Two of these distribute battery current to the four lift motors of a drone, one for each pole at 89 V, so 24 are needed a year. Each takes one supply lug on an M10 bolt (palm 20 mm wide) and four feed lugs on M8 bolts (palm 16 mm, spring washer 18 mm). The load is 400 A for 90 seconds and up to 950 A for a few seconds. Each stands on two insulators of 20 mm diameter with M6 threads, 74 mm to each side of its middle. An insulating cover leaves 174 mm of length, and the other pole's part runs parallel at 44 mm between centrelines. Air around it may reach 40 °C, and there is vibration from rotors and engine.

Copper keeps the loss small in a short bar. A section of 25 x 3.04 mm is 76 mm², so 400 A is 5.3 A/mm². Over the 98 mm from the supply to the last feed the resistance is 22 microohm, under 4 W even if all the current went the whole way.

The supply bolt stands at -48 mm and the feeds at -22, 2, 26 and 50 mm. The 24 mm pitch leaves 6 mm between spring washers, and the end bolts leave room for their nuts beside the insulators.

All joints are through bolts in clearance holes, so no thread is cut in soft copper. The bar is 170 mm long with 3 mm corners, and leaves 19 mm of air to its neighbour. It is laser-cut flat, with nothing to bend.

The model, in build123d:

```python
"""Bus bar."""

from build123d import *

BUS_BAR = (170, 25, 3.04)
BUS_POST_X = 74
BUS_STUDS = [(-48, 10), (-22, 8), (2, 8), (26, 8), (50, 8)]
CLEAR = {3: 3.4, 4: 4.5, 5: 5.5, 6: 6.6, 8: 9, 10: 10.5}

with BuildPart() as bar:
    with BuildSketch():
        RectangleRounded(*BUS_BAR[:2], 3)
        for x, thread in [*BUS_STUDS, (-BUS_POST_X, 6), (BUS_POST_X, 6)]:
            with Locations((x, 0)):
                Circle(CLEAR[thread] / 2, mode=Mode.SUBTRACT)
    extrude(amount=BUS_BAR[2])

result = bar.part
```
